- Closes the underside of the bay behind an airport dolly's bumper against spray and stones. The bay holds cables and a signal module.
- Two frame tubes, 40 mm wide, run lengthwise at ±440 mm from the centreline. Their undersides are 126 mm above the ground.
- Lengthwise datum: the rear face of the bumper beam. The next structure starts 265 mm behind it.
- M6 threads in the tubes at 52.5 and 212.5 mm from the datum.
- Nothing may hang below 110 mm above the ground.
- Water that gets in must run out.
- Mechanics take it off from below, lying on their backs.
- 50 a year.

This is a cover with no load but its own weight and stones, so a flat sheet will do. It is laser-cut from 3 mm 5052 aluminium, which needs no paint in road spray. It weighs 1.8 kg, where steel would weigh over 5 kg, and one person can hold it up while starting the screws.

It is 920 mm wide, to the tubes' outer edges, and 247 mm long. That leaves 8 mm to the bumper beam and 10 mm at the back, so it goes straight up without hunting for position.

Four slots take the M6 screws. They are 6.6 mm wide and 10 mm long, with their length across the dolly. Round 6.6 mm holes would do only while the two tubes' threads are within 0.6 mm of their 880 mm apart. The tubes are welded into the frame, which can put them 2 mm off, and then the last screws wouldn't start. In its slot each screw has 2 mm either way, and its 10.5 mm head still bears on both long sides. Sheet and button heads together hang to about 120 mm above the ground, inside the limit. Three 12 mm drains lie across the middle. The corners are cut off by 8 mm and the edges broken by 0.3 mm, for the hands that hold it.

The model, in CadQuery:

```python
"""Belly plate. x runs across from the centreline; y runs inward from the dolly's front face, 53 ahead of the bumper beam's rear face; z runs up from the middle of the sheet."""

import cadquery as cq

BOTH = (1, -1)
CLEAR = {3: 3.4, 4: 4.5, 5: 5.5, 6: 6.6, 8: 9, 10: 11, 12: 13.5, 14: 15}  # clearance holes, ISO 273
EDGE_BREAK = 0.3  # on the outer edges, for the hands that hold the plate
HALF_LENGTH = 1500
SHEET = 3
BIG_TUBE = (60, 120, 4)
SMALL_TUBE = (40, 80, 3)
BEAM_TUBE = (50, 100, 3)
RAIL_X = 350
RAIL_OUT = RAIL_X + BIG_TUBE[0] / 2
BEAM_BACK = SHEET + BEAM_TUBE[0]
BELLY_PITCH = 160
BELLY_FLOAT = 3.4  # run of the screws' slots, as welding can put each tube 2 off
AXLE_Y = 1000
TOWER_Y = -152

STAY_END = HALF_LENGTH - AXLE_Y + TOWER_Y - BIG_TUBE[0] / 2
STAY_AT = (RAIL_OUT + BIG_TUBE[1] / 2, (BEAM_BACK + STAY_END) / 2)
BELLY_SCREWS = [(sx * STAY_AT[0], STAY_AT[1] + sy * BELLY_PITCH / 2) for sx in BOTH for sy in BOTH]

x = STAY_AT[0] + SMALL_TUBE[0] / 2
front, back = BEAM_BACK + 8, STAY_END - 10

belly = (
    cq.Workplane("XY", origin=(0, (front + back) / 2, 0))
    .box(2 * x, back - front, SHEET)
    .edges("|Z")
    .chamfer(8)
    .faces("|Z")
    .edges()
    .chamfer(EDGE_BREAK)
)
belly = (
    belly.faces(">Z")
    .workplane(origin=(0, 0, 0))
    .pushPoints([(k * 250, STAY_AT[1]) for k in (-1, 0, 1)])
    .hole(12)  # drains
    .pushPoints(BELLY_SCREWS)
    .slot2D(BELLY_FLOAT + CLEAR[6], CLEAR[6])
    .cutThruAll()  # their edges stay square under the heads
)

result = belly
```
